- Seals a metal bearing flange, 100 mm across, to a rover's hull; 1,200 needed yearly, one pattern for all four wheels.
- Datum: centre of the hull's port, which is 54 mm across; x forward.
- The raised seat round the port is only 3 mm wide.
- Four M4 screws on a 34 mm radius at 45, 135, 225 and 315 degrees. Each has a rigid stop, 9 mm across, that holds the gap at 0.8 mm.
- At the rear wheels three 10 mm posts also pass, at radius 43 mm and 8 degrees, and at radius 34 mm and 90 and 270 degrees. The hull has a raised seat of 6.7 mm radius round each. The front wheels have no posts.
- A pulley rim with a 109.6 mm bore turns round the joint, centred on the axle. At the front the axle is 5 mm above the port's centre.
- Gear grease inside, floor dust outside.

Grease on one side rules out rubbers that swell in oil, so I use nitrile. A 1 mm sheet in a 0.8 mm gap is squeezed by a fifth, and the stops prevent more. The shape is flat and is cut from sheet.

The bore is 54.4 mm, just clear of the port, because the seat is so narrow. The screw holes are 9.4 mm, so the gasket never lies on a stop; 2.1 mm of rubber remains between them and the bore. The post holes are 10 mm and fit the posts closely, since each post opens a path into the hull.

An 84 mm outline covers everything except the post at 43 mm radius. A lobe of 6.7 mm radius follows that post's seat, which is lighter than a larger disc and stays clear of the pulley. At the front wheels two empty post holes reach 1 mm into the 3 mm seat but leave 1.8 mm of rubber round the bore, so one pattern serves all four places.

The part in CadQuery (millimetres):

```python
"""Carrier gasket."""

import math
import cadquery as cq

GASKET_T = 1
CARRIER_STOP_R = 4.5
STOP_PLAY = 0.2
PORT_D = 54
FLANGE_BOLT_R = 34
GASKET_D = 84
POST_PLACES, POST_D = ((43, 8), (FLANGE_BOLT_R, 90), (FLANGE_BOLT_R, 270)), 10  # radius and angle
POST_TUBE_R = 6.7


def polar(r, angle):
    return r * math.cos(math.radians(angle)), r * math.sin(math.radians(angle))


FLANGE_SCREWS = [polar(FLANGE_BOLT_R, 45 + 90 * k) for k in range(4)]
POSTS = [polar(r, a) for r, a in POST_PLACES]

gasket = (
    cq.Workplane("XY")
    .circle(GASKET_D / 2)
    .extrude(GASKET_T)
    .union(cq.Workplane("XY").center(*POSTS[0]).circle(POST_TUBE_R).extrude(GASKET_T))
)
gasket = (
    gasket
    .cut(cq.Workplane("XY").circle(PORT_D / 2 + 0.2).extrude(GASKET_T))
    .cut(cq.Workplane("XY").pushPoints(FLANGE_SCREWS).circle(CARRIER_STOP_R + STOP_PLAY).extrude(GASKET_T))
    .cut(cq.Workplane("XY").pushPoints(POSTS).circle(POST_D / 2).extrude(GASKET_T))
)

result = gasket
```
